Our three-wheeled sweeper steers with a fork at the front. I need its leg, two per fork and 400 a year.

Take the wheel's axle as datum. The axle is 20 mm in diameter and passes through both legs, whose inner faces are 106 mm apart. The leg's top meets the flat underside of the fork's crown 160 mm above the axle. The crown is 101.6 mm long in the direction of travel. The floor is 150 mm below the axle.

The worst case is a kerb at walking pace: 13 kN rearward on the axle, shared by the two legs. The fork works in wet grit. A fitter must be able to draw the axle with hand tools.

The kerb load makes each leg a cantilever: 6.5 kN at 160 mm is 1,040 N m at the crown. So the leg is a flat plate with its width along the direction of travel, and it tapers.

At the top it is 90 mm wide and 9.53 mm thick, which gives 1,040,000 / 12,870 = 81 MPa. That is comfortable for S235 and leaves nearly 6 mm of crown at each end for the weld. At the bottom, 26 mm below the axle, 48 mm is enough, and 20 mm corner radii keep the end from catching.

The axle hole is 20.2 mm, so the axle draws out by hand. Its bearing pressure is 6,500 / (20 × 9.53) = 34 MPa. The leg is laser cut, welded to the crown and zinc plated. It is symmetrical, so left and right are one part.

The part in CadQuery (millimetres):

```python
"""Fork leg."""

import cadquery as cq

T10 = 9.53
WHEEL_R = 150
FORK_Z = 310

plate = (
    cq.Workplane("XY")
    .polyline([(24, -26), (45, FORK_Z - WHEEL_R), (-45, FORK_Z - WHEEL_R), (-24, -26)])
    .close()
    .extrude(T10)
    .edges("|Z")
    .edges("<Y")
    .fillet(20)
    .faces(">Z")
    .workplane(origin=(0, 0, 0))
    .hole(20.2)
)

result = plate
```
